- Steadies the lower edge of a drone's camera mount and keeps rotor vibration, about 175 Hz in hover, out of the picture.
- One sits on each side, lying crosswise. Datum: its axis and the outer face of the mount's lug.
- Lug: 1.1 mm thick, with a 1.2 mm hole; its far side can be reached during assembly.
- Body tab: its inner face is 3.6 mm outward from the lug. It is 1.8 mm thick at the 1.2 mm eye, which opens to the edge through a slit 0.7 mm wide. The part has to enter by this slit, sideways.
- The two tabs face each other, with the mount between them.
- The mount and camera weigh 12 g and also hang on two dampers above.
- Outdoors, 0 to 40 °C.
- 200,000 a year.

Silicone stays soft over the whole temperature range, and at 1.2 mm it squeezes through a 0.7 mm slit. The part is round, so it is compression moulded in a mould parted along its axis.

The damping body is a post 2.8 mm across and 3.5 mm long, which fills the space between lug and tab to within 0.1 mm. Four dampers share 12 g, about 0.12 N in all, so softness matters and strength hardly does. All four must be of 20 Shore A silicone, with a modulus of about 0.73 N/mm². The two upper dampers have the same post but stand upright. Up and down, they give 1.3 N/mm each and the two crosswise ones about 0.24 N/mm each. That makes 3.1 N/mm under 12 g, which swings at about 80 Hz and lets through about a quarter of the vibration at 175 Hz. At 50 Shore A the mount would swing near 150 Hz and shake more than the body does.

The two ends differ because they go in differently. The lug's end has a neck of 1.2 mm and a pointed barb of 2.0 mm. A tail 0.9 mm thick lets the fitter pull the barb through. The other end is a plain pin, 2.7 mm long, that slides up the slit and snaps into the eye. It needs no barb: the tabs shut the pair in, so neither damper can move outward.

The part in build123d (millimetres):

```python
"""Lower damper. z = 0 is the outer face of the mount's lug, and +z runs outward to the body's tab. Barbed into the lug. The pair lies shut in between the two tabs, so the outer end is a plain pin."""

import math
from build123d import *

def outline(corners, r=0):
    """A face through anticlockwise corners (x, y) or (x, y, radius)."""
    edges, ends = [], []
    for before, here, after in zip(corners[-1:] + corners[:-1], corners, corners[1:] + corners[:1]):
        p, radius = Vector(here[:2]), here[2] if len(here) > 2 else r
        a, b = (Vector(before[:2]) - p).normalized(), (Vector(after[:2]) - p).normalized()
        half = math.radians(a.get_angle(b)) / 2
        ends.append((p + a * radius / math.tan(half), p + b * radius / math.tan(half)))
        if radius:
            edges.append(Edge.make_three_point_arc(ends[-1][0], p + (a + b).normalized() * radius * (1 / math.sin(half) - 1), ends[-1][1]))
        edges.append(None)
    lines = iter(Edge.make_line(a[1], b[0]) for a, b in zip(ends, ends[1:] + ends[:1]))
    return Face(Wire([e or next(lines) for e in edges]))


DAMPER_D = 2.8
DAMPER_L = 3.5
NECK_L = 1.1
BULB_PROUD = 0.4
BULB_L = 1.1
TAIL_D, TAIL_L = 0.9, 2.2  # by which a damper's barb is pulled through its hole
PIN_D = 1.2
PIN_L = 2.7


def barbed_end(neck):
    """Radius and height of a damper's end below its shoulder: neck, pointed barb and tail."""
    bulb, barb, tip = neck / 2 + BULB_PROUD, -NECK_L - BULB_L, -NECK_L - BULB_L - TAIL_L
    return [(DAMPER_D / 2, 0), (neck / 2, 0), (neck / 2, -NECK_L), (bulb, -NECK_L), (bulb, -NECK_L - 0.2), (TAIL_D / 2, barb), (TAIL_D / 2, tip, 0.3), (0, tip)]


lower_end = barbed_end(PIN_D)
upper_end = [(DAMPER_D / 2, 0), (PIN_D / 2, 0), (PIN_D / 2, -PIN_L, 0.5), (0, -PIN_L)]

with BuildPart() as part:
    with BuildSketch(Plane.XZ):
        add(outline(lower_end[::-1] + [(r, DAMPER_L - z, *corner) for r, z, *corner in upper_end]))
    revolve(axis=Axis.Z)

result = part.part
```
